A hydraulic motor hangs from its machine by this piece, which also holds the shaft seal. With the machine's pad as zero, the pad is 70 mm square with four M8 bolts on a 50.8 mm square and a 45.2 mm register 3.5 mm deep. The motor's housing begins 21 mm behind it, has a 28 mm recess, and takes four #10-24 countersunk screws on a 44.4 mm circle, midway between the M8 bolts. A 25.4 mm thrust washer rests against this piece 24 mm behind the pad and brings up to 400 N when the oil pushes the shaft outward; the machine's own thrust on the shaft, up to 356 N, goes inward to the housing. The seal is 22.2 mm across and 6.35 mm wide, runs on a 14.28 mm shaft and goes in from the housing side. Oil behind it reaches 25 bar, over a 32.8 mm circle at the joint. The weather is wet; 20,000 are needed a year.

Pressure die cast A380 suits this volume and these thin walls; clear passivation slows corrosion. The plate is 69.8 mm square and 6.3 mm thick, with its mounting face sunk 2.3 mm between a rim and pads round the bolts, so the wall there is 4 mm. The bolt slots are 8.7 mm wide and open at the corners, so they are cast, not drilled.

The housing screws lie almost on the register's edge. Four reliefs break the 3.1 mm high pilot there, leaving four arcs to centre it, and the heads sink below the mounting face. Oil pushes with 2.5 MPa × 845 mm² = 2.1 kN, shared by four screws.

The hub runs back to 21 mm, then a 27.94 mm spigot reaches the washer at 24 mm. The seal's pocket runs from 1 to 8 mm and opens through a 15 degree lead-in to a 22.8 mm chamber, so the seal can be pressed in without cutting its edge.

The part in CadQuery (millimetres):

```python
"""Flange. z = 0 is the mounting face."""

from math import radians, sqrt, tan
import cadquery as cq

DIE_STOCK = 0.4
DRAFT = 1.5
CORE_DRAFT = 3.5
SUNK_DRAFT = 10
BLEND = 1
FLANGE_W, FLANGE_T, FLANGE_PARTING, MOUNT_PITCH, SLOT_W, TIP_R = 69.8, 6.3, 3, 50.8, 8.7, 1.8
PILOT_D, PILOT_H, LEDGE_D, RELIEF_R, RELIEF_AT, DISH_D, DISH = 45.2, 3.1, 47.6, 10, 29, 37.5, 1.5
RIM_W, SUNK, PAD_W, SHAFT_HOLE = 4.4, 2.3, 18.5, 16.5
HUB_END, HUB_R, HUB_BOSS_R, SCREW_CIRCLE = 21, 18.6, 6.2, 44.4
SCREW_HEAD = 9.8
SCREW_HOLE = 5.3
SCREW_SINK = 10
SINK_ANGLE = 82
SPIGOT_D, SPIGOT_H, SPIGOT_PLAY, CHAMBER_D = 28, 3, 0.06, 22.8
SEAL_D = 22.2
SEAL_AT = 1
SEAL_SEAT = 8
SEAL_LEAD = 15
EDGE = 0.5
SPIGOT_END = HUB_END + SPIGOT_H
SEAL_LEAD_H = (CHAMBER_D - SEAL_D) / 2 / tan(radians(SEAL_LEAD))
SCREWS = [(x * SCREW_CIRCLE / 2, y * SCREW_CIRCLE / 2) for x, y in ((1, 0), (0, 1), (-1, 0), (0, -1))]


def turned(*profile):
    """A solid of revolution about Z from (diameter, z) corners."""
    points = [(d / 2, z) for d, z in profile]
    return cq.Workplane("XZ").polyline(points).close().revolve(360, (0, 0, 0), (0, 1, 0))


def blended(plate, r, inset=0):
    """The outline of a plate's top, drawn in by inset.

    Rounds its inside corners, or with a negative r its outside corners.
    """
    outline = plate.faces(">Z").wires().val()
    return outline.offset2D(r)[0].offset2D(-r - inset)[0]


def nose_plate(boss_r):
    bosses = cq.Workplane("XY").pushPoints(SCREWS).circle(boss_r).extrude(-1)
    return cq.Workplane("XY").circle(HUB_R).extrude(-1).union(bosses)


def slotted_square(width, slot):
    slots = (
        cq.Workplane("XY")
        .polarArray(MOUNT_PITCH / sqrt(2) + width / 2, 45, 360, 4)
        .slot2D(width + slot, slot)
        .extrude(-1)
    )
    return cq.Workplane("XY").rect(width, width).extrude(-1).cut(slots)


def drafted(plate, r, z0, z1, angle=DRAFT):
    """A plate's blended outline at z0 drawn to z1 with draft."""
    inset = abs(z1 - z0) * tan(radians(angle))
    near = blended(plate, r).moved(cq.Location((0, 0, z0)))
    far = blended(plate, r, inset).moved(cq.Location((0, 0, z1)))
    return cq.Workplane(obj=cq.Solid.makeLoft([near, far], True))


def roots(part, z):
    """The edges at which bosses stand on the flat faces at z."""
    floors = part.faces("|Z").filter(lambda f: abs(f.Center().z - z) < 0.01).vals()
    return [edge for floor in floors for wire in floor.innerWires() for edge in wire.Edges()]


front = -PILOT_H - DIE_STOCK

# mounting plate with its sunk face
square = slotted_square(FLANGE_W, SLOT_W)
flange = drafted(square, -TIP_R, FLANGE_PARTING, 0, CORE_DRAFT).union(
    drafted(square, -TIP_R, FLANGE_PARTING, FLANGE_T, CORE_DRAFT)
)
sunk = drafted(slotted_square(FLANGE_W - 2 * RIM_W, PAD_W), -TIP_R, -DIE_STOCK, SUNK, SUNK_DRAFT)
flange = flange.cut(sunk.faces(">Z").edges().fillet(BLEND))

# pilot with its reliefs and dish
reliefs = cq.Workplane("XY").polarArray(RELIEF_AT, 0, 360, 4).circle(RELIEF_R).extrude(-1)
pilot = cq.Workplane("XY").circle(LEDGE_D / 2).extrude(-1).cut(reliefs)
flange = flange.union(drafted(pilot, -BLEND, SUNK, -PILOT_H, CORE_DRAFT))
mouth = DISH - PILOT_H
dish_floor = DISH_D - 2 * (mouth - front) * tan(radians(30))
flange = flange.cut(turned((0, front), (DISH_D, front), (dish_floor, mouth), (0, mouth)))

# hub
flange = flange.union(drafted(nose_plate(HUB_BOSS_R), 2 * BLEND, FLANGE_T, HUB_END))
flange = flange.newObject(roots(flange, FLANGE_T) + roots(flange, SUNK)).fillet(0.6 * BLEND)

# turned pilot and spigot
flange = flange.cut(
    cq.Workplane("XY", origin=(0, 0, -PILOT_H)).circle(LEDGE_D / 2).circle(PILOT_D / 2).extrude(PILOT_H)
)
flange = flange.union(
    cq.Workplane("XY", origin=(0, 0, HUB_END)).circle((SPIGOT_D - SPIGOT_PLAY) / 2).extrude(SPIGOT_H)
)

# shaft hole, seal seat and chamber
flange = flange.cut(
    turned(
        (0, mouth - EDGE),
        (SHAFT_HOLE + 4 * EDGE, mouth - EDGE),
        (SHAFT_HOLE, mouth + EDGE),
        (SHAFT_HOLE, SEAL_AT),
        (SEAL_D, SEAL_AT),
        (SEAL_D, SEAL_SEAT),
        (CHAMBER_D, SEAL_SEAT + SEAL_LEAD_H),
        (CHAMBER_D, SPIGOT_END + 1),
        (0, SPIGOT_END + 1),
    )
)

# screw holes, sunk from the front
pocket = turned((0, front), (SCREW_SINK + 1, front), (SCREW_SINK + 0.3, SUNK), (0, SUNK))
for x, y in SCREWS:
    flange = flange.cut(pocket.translate((x, y, 0)))
flange = (
    flange.copyWorkplane(cq.Workplane(cq.Plane((0, 0, SUNK), (1, 0, 0), (0, 0, -1))))
    .pushPoints(SCREWS)
    .cskHole(SCREW_HOLE, SCREW_HEAD, SINK_ANGLE)
)

result = flange
```
